A platinum chip of 2 × 5 mm, 1.3 mm high, has to follow the temperature of a vacuum gauge's steel cell while staying attached to the circuit board, and this part carries it and presses it on with about 1 N. With y from the gauge's cable end and z from the cell's axis, the board's front face is at z 2.6 and ends at y 49.5 on the centre line, with two 1.4 mm rivets at x ±5.5, y 47; the cell begins at y 50 and has a flat 4.6 mm wide at z 5, free up to y 59.7; the housing's roof is at z 8.1 and a wall stands at y 61. The board slides toward the cell in assembly and leaves it again when a cell is changed, and little of the board's warmth may reach the chip. 20,000 a year are wanted.

A light, repeatable force and poor heat flow both suit thin stainless spring strip: 301, 0.3 mm thick, blanked and formed.

- **Foot:** 15.4 × 4.4 mm, flat on the board, with two 1.5 mm rivet holes.
- **Arm:** 3 mm wide. It first runs away from the cell to y = 41.8, rises 4.2 mm and comes back over the foot. This puts 12.5 mm between riser and shoe centre in little room. At 1 N the bending stress is 12.5 / 0.045 = 280 MPa, low for this steel.
- **Heat:** 16 W/m·K × 0.9 mm² / 17 mm is about 0.85 mW per kelvin.
- **Shoe:** about 5.4 mm lies flat on the cell between the bends, with room for the 5 mm chip on top.
- **Tip:** it rises 2.2 mm over 2.6 mm, so it rides up onto the cell's end as the board slides in.

The shape is that under load. The arm is bent further in the free state to give the force.

The model, in build123d:

```python
"""Sensor spring. Riveted to the board; its shoe carries the temperature sensor and presses on the cell in heat-sink paste"""

from build123d import *

EDGE = 0.3
FLATS = 10  # across the cell's two flats; the shoe presses on the front one
BOARD_T = 1.6
BOARD_Z = 1
BOARD_TOP = BOARD_Z + BOARD_T
SPRING_T, SPRING_W, SPRING_R, SPRING_Y, SPRING_H = 0.3, 3, 1.2, 41.8, 4.2
SHOE_Y, SHOE_L, SKI_L, SKI_H = 51.3, 6, 2.6, 2.2
FOOT_W = 15.4
FOOT_L = 4.4
RIVET_X = 5.5
RIVET_Y = 47
RIVET_HOLE = 1.5


def bent_strip(middle, thickness, radius):
    """The section of a strip that is bent along this middle line."""
    with BuildSketch() as face:
        with BuildLine():
            FilletPolyline(*middle, radius=radius + thickness / 2)
        trace(line_width=thickness)
    return face.sketch


def spring_line():
    """The middle of the sensor spring: foot, riser, arm, the shoe on the cell's flat, and a tip that rides up onto it."""
    foot, shoe = BOARD_TOP + SPRING_T / 2, (FLATS + SPRING_T) / 2
    return [(RIVET_Y, foot), (SPRING_Y, foot), (SPRING_Y, foot + SPRING_H), (SHOE_Y, shoe), (SHOE_Y + SHOE_L, shoe),
            (SHOE_Y + SHOE_L + SKI_L, shoe + SKI_H)]


with BuildPart() as spring:
    with BuildSketch(Plane.YZ):
        add(bent_strip(spring_line(), SPRING_T, SPRING_R))
    extrude(amount=SPRING_W / 2, both=True)
    with BuildSketch(Plane.XY.offset(BOARD_TOP)), Locations((0, RIVET_Y)):
        RectangleRounded(FOOT_W, FOOT_L, EDGE)
        with GridLocations(2 * RIVET_X, 0, 2, 1):
            Circle(RIVET_HOLE / 2, mode=Mode.SUBTRACT)
    extrude(amount=SPRING_T)

result = spring.part
```
